- Front wall of a show robot's lit head. A separate face plate covers it.
- Datum: the middle of the wall's lower edge.
- The head is 86 mm wide, and its walls are 86 mm high. Side walls butt against the rear of this part, between 41 and 43 mm from the middle.
- Metal tabs behind it take one M2 screw at 8.5 mm and one at 78 mm up, on the middle line. The same screws hold the face plate.
- The face's openings must stay clear behind: eye sockets 12 mm across at 23 mm to either side and 58 mm up, a nose screw at 53 mm, a mouth slit, chin holes down to 14 mm up and out to 31 mm, and four cheek holes, 2.4 mm across, at 35.5 mm to either side, 42.5 and 64 mm up.
- Two small crests on top may rise 3 mm.
- Stray light should glow through the wall. It must survive a fall.
- One a year.

Opal polycarbonate spreads the light and doesn't shatter in a fall as acrylic may. For a single piece, 2 mm sheet is drilled and routed, with no mould.

The part is a frame round one opening, 63 × 60 mm, from 13 to 73 mm up. That clears the eyes, nose, mouth and the lowest chin hole with one cut. It leaves 11.5 mm at the sides, enough to cover the edges of the side walls, and 13 mm above and below, where the two M2 screws pass.

The crests are 7 mm wide, 36 mm from the middle, and are cut in one piece with the wall, so nothing is glued on where the head gets knocked. Their inner corners have the 1.2 mm radius that the cutter leaves. Four 2.4 mm holes sit in the side strips, in line with the face's cheek holes.

The part in CadQuery (millimetres):

```python
"""Head front. The frame behind the face, with its two crests.

y is the height in the robot: the middle of the wall's lower edge, the datum, is at x = 0, y = 476. z points to the front.
"""

import cadquery as cq

THICK = 2
M2_CLEAR = 2.4
HEIGHT = 565
HEAD_W = 86
HEAD_LOW = 476
HEAD_TOP = 562
HEAD_SCREWS = (484.5, 554)
CREST_X = 36
CREST_W = 7
CREST_ROOT = 1.2
FACE_Z = 520
CHEEK_HOLES = [(x * 35.5, z) for x in (-1, 1) for z in (518.5, 540)]
PANEL_SCREWS = [(0, z) for z in HEAD_SCREWS]


def rounded_plates(places, width, height, radius):
    """Plates with rounded corners, centred on places."""
    return (
        cq.Workplane("XY")
        .pushPoints(places)
        .rect(width, height)
        .extrude(THICK)
        .edges("|Z")
        .fillet(radius)
    )


wall = rounded_plates([(0, (HEAD_LOW + HEAD_TOP) / 2)], HEAD_W, HEAD_TOP - HEAD_LOW, 2)
crests = rounded_plates(
    [(-CREST_X, HEAD_TOP), (CREST_X, HEAD_TOP)], CREST_W, 2 * (HEIGHT - HEAD_TOP), 1
)
window = rounded_plates([(0, FACE_Z - 1)], 63, 60, 3)
holes = (
    cq.Workplane("XY")
    .pushPoints(PANEL_SCREWS + CHEEK_HOLES)
    .circle(M2_CLEAR / 2)
    .extrude(THICK)
)

crest_edge = CREST_X + CREST_W / 2 + 0.01
panel = (
    wall.union(crests)
    .edges("|Z")
    .edges(
        cq.selectors.BoxSelector(
            (-crest_edge, HEAD_TOP - 0.01, 0), (crest_edge, HEAD_TOP + 0.01, THICK)
        )
    )
    .fillet(CREST_ROOT)  # left by the cutter
    .cut(window)
    .cut(holes)
)

result = panel
```
